The rod end of a small air cylinder needs a head that also mounts the cylinder. Datum: the shoulder against the mounting bar, on the rod's axis.

- Forward: a 6 mm web with a 15.93 mm bore, then a 5/8-18 nut 5.6 mm thick, tightened to 15 N·m. Room to 17 mm.
- The web has a 3.4 mm hole 12.5 mm off the axis. It must fix the head's angle and take the nut's torque, with the air port opposite.
- Backward: the tube, 33.34 mm outside and 31.75 mm bore, begins at 20.3 mm. The piston's rim stops 7.3 mm inside it; its 11 mm hub reaches 5 mm further.
- Bought parts: bush 5/16 x 7/16 x 1/2 in, U-cup 5/16 x 7/16 x 3/32 in, O-ring 29 x 1.5 mm, pin 1/8 x 3/8 in.
- Port 1/8 NPT, radial.
- 6.9 bar; 546 N pulls on the tube. Never opened. 500 a year.

Rod, bush and mounting pilot must share one axis, so nose, pilot and bush seat are turned in one chucking from 6061-T6. The spigot follows.

The nose is 12.7 mm long: a 15.85 mm pilot, a relief and enough thread for the nut. Its thinnest wall is 1.4 mm, between the relief and the bush seat. At 15 N·m the nut pulls about 4.7 kN through 57 mm² there, or 83 MPa, which 6061-T6 holds. The bush is pressed in after the U-cup and shuts it in.

As the head is never opened, the tube can be rolled into a groove 0.7 mm deep on the spigot, with the O-ring further in. A reamed seat 6 mm deep holds the pin, so the nut's torque never reaches that rolled joint. A 13 mm passage lets air from the spot-faced port flow round the rod and clears the piston's hub by 1 mm all round.

The model, in FreeCAD:

```python
"""Front head. The mounting shoulder is at z = 0, the nose points to +Z, the port to +X, and the clocking pin lies opposite."""

import math

import FreeCAD as App
import Part
from FreeCAD import Vector

INCH = 25.4
UNF_5_8_D = 5 / 8 * INCH  # 5/8-18 UNF
EDGE = 0.3  # broken edge
LEAD = 0.4  # lead-in at the mouth of a hole
NPT_PITCH, NPT_TAPER, NPT_GAUGE_D = INCH / 27, 1 / 16, 0.3736 * INCH  # the taper is on the diameter; pitch diameter E1
NPT_HEIGHT = (math.cos(math.radians(30)) - 2 * 0.094) * NPT_PITCH  # crest and root truncated to suit both NPT and NPTF
NPT_TURNS, NPT_DRILL = 10, 8.2  # a fitting is hand tight at a depth of 4.7 and wrench tight at 7.5
NPT_GAUGE_DEPTH = EDGE + NPT_HEIGHT / 2  # the first thread, where the pitch cone meets the mouth's chamfer
NPT_MAJOR, NPT_MINOR = (NPT_GAUGE_D + NPT_TAPER * NPT_GAUGE_DEPTH + s * NPT_HEIGHT for s in (1, -1))  # at the mouth
NPT_L, NPT_CONE_L = NPT_TURNS * NPT_PITCH, (NPT_MINOR - NPT_DRILL) / NPT_TAPER
TUBE_D = 21 / 16 * INCH
TUBE_WALL = INCH / 32  # drawn cylinder tube, polished inside as sold
BORE = TUBE_D - 2 * TUBE_WALL
FRONT_HEAD_L = 0.80 * INCH
ROLL_DEPTH, ROLL_FLAT = 0.7, 1.5  # the groove that each end of the tube is rolled into
ORING_GROOVE_D, ORING_GROOVE_W = BORE - 2.3, 2  # squeezes the cord by 23%
SPIGOT_D, SPIGOT_LAND = BORE - 0.05, 0.9  # a land lies on each side of the O-ring
ORING_Z = ROLL_FLAT + ROLL_DEPTH + SPIGOT_LAND  # where its groove begins, from the head's shoulder
SPIGOT_L = ORING_Z + ORING_GROOVE_W + SPIGOT_LAND
NOSE_L, NOSE_LEAD, NOSE_PILOT_D, NOSE_PILOT_L = INCH / 2, 1, 0.624 * INCH, 3
RELIEF_W = 2.5  # thread reliefs
NOSE_RELIEF_D = 14
CLOCK_PIN_R = 12.5
CLOCK_SEAT_D = 0.1245 * INCH
CLOCK_SEAT_L = 6
PORT_Z, SPOT_D, SPOT_DEPTH = -INCH / 2, INCH / 2, 1.3  # front port from the head's shoulder, and its spot face
PORT_FACE = TUBE_D / 2 - SPOT_DEPTH
PASSAGE_D, PASSAGE_DEPTH, ROD_CLEAR = 13, 20, 8.5
BUSH_SEAT_D = 7 / 16 * INCH
BUSH_L = INCH / 2
CUP_GROOVE_W = 2.8
UP, DOWN = Vector(0, 0, 1), Vector(0, 0, -1)


def half_section(*points):
    """The face that a round piece is revolved from; points are (diameter, z)."""
    corners = [Vector(d / 2, 0, z) for d, z in points]
    return Part.Face(Part.makePolygon(corners + corners[:1]))


def led_hole(body, mouth, way, d, depth, lead=LEAD):
    """Cut a hole with a 45 degree lead-in, from its mouth along way."""
    body = body.cut(Part.makeCylinder(d / 2, depth, mouth, way))
    return body.cut(Part.makeCone(d / 2 + lead, d / 2, lead, mouth, way))


def spigot(shoulder, way):
    """A head's outline from its shoulder to the end that goes into the tube, which lies toward way: roll groove, then O-ring groove."""
    floor, past = BORE - 2 * ROLL_DEPTH, ORING_Z + ORING_GROOVE_W
    steps = [
        (TUBE_D, 0), (floor, 0), (floor, ROLL_FLAT), (SPIGOT_D, ROLL_FLAT + ROLL_DEPTH),
        (SPIGOT_D, ORING_Z), (ORING_GROOVE_D, ORING_Z), (ORING_GROOVE_D, past), (SPIGOT_D, past),
        (SPIGOT_D, SPIGOT_L - EDGE), (SPIGOT_D - 2 * EDGE, SPIGOT_L)]
    return [(d, shoulder + way * z) for d, z in steps]


def npt_port(body, mouth, way, depth):
    """Cut a 1/8 NPT port, from its mouth along way: the taper thread at its major diameter, the rest of its cone, and the drilled way on."""
    body = body.cut(Part.makeCone(NPT_MAJOR / 2, (NPT_MAJOR - NPT_TAPER * NPT_L) / 2, NPT_L, mouth, way))
    body = body.cut(Part.makeCone(NPT_MINOR / 2, NPT_DRILL / 2, NPT_CONE_L, mouth, way))
    body = body.cut(Part.makeCone(NPT_MAJOR / 2 + EDGE, NPT_MINOR / 2, NPT_HEIGHT + EDGE, mouth, way))
    return body.cut(Part.makeCylinder(NPT_DRILL / 2, depth, mouth, way))


head = half_section(
    (0, NOSE_L), (UNF_5_8_D - 2 * NOSE_LEAD, NOSE_L), (UNF_5_8_D, NOSE_L - NOSE_LEAD), (UNF_5_8_D, NOSE_PILOT_L + RELIEF_W),
    (NOSE_RELIEF_D, NOSE_PILOT_L + RELIEF_W), (NOSE_RELIEF_D, NOSE_PILOT_L), (NOSE_PILOT_D, NOSE_PILOT_L), (NOSE_PILOT_D, 0),
    (TUBE_D - 2 * LEAD, 0), (TUBE_D, -LEAD), *spigot(-FRONT_HEAD_L, -1), (0, -FRONT_HEAD_L - SPIGOT_L),
).revolve(Vector(0, 0, 0), UP, 360)

nose_end = Vector(0, 0, NOSE_L)
head = led_hole(head, nose_end, DOWN, BUSH_SEAT_D, BUSH_L + CUP_GROOVE_W, EDGE)
head = head.cut(Part.makeCylinder(ROD_CLEAR / 2, NOSE_L + FRONT_HEAD_L + SPIGOT_L, nose_end, DOWN))
head = led_hole(head, Vector(0, 0, -FRONT_HEAD_L - SPIGOT_L), UP, PASSAGE_D, PASSAGE_DEPTH)
head = led_hole(head, Vector(-CLOCK_PIN_R, 0, 0), DOWN, CLOCK_SEAT_D, CLOCK_SEAT_L, EDGE)

port = Vector(PORT_FACE, 0, PORT_Z)
head = head.cut(Part.makeCylinder(SPOT_D / 2, TUBE_D, port, Vector(1, 0, 0)))
head = npt_port(head, port, Vector(-1, 0, 0), PORT_FACE)

result = head.removeSplitter()
Part.show(result)
```
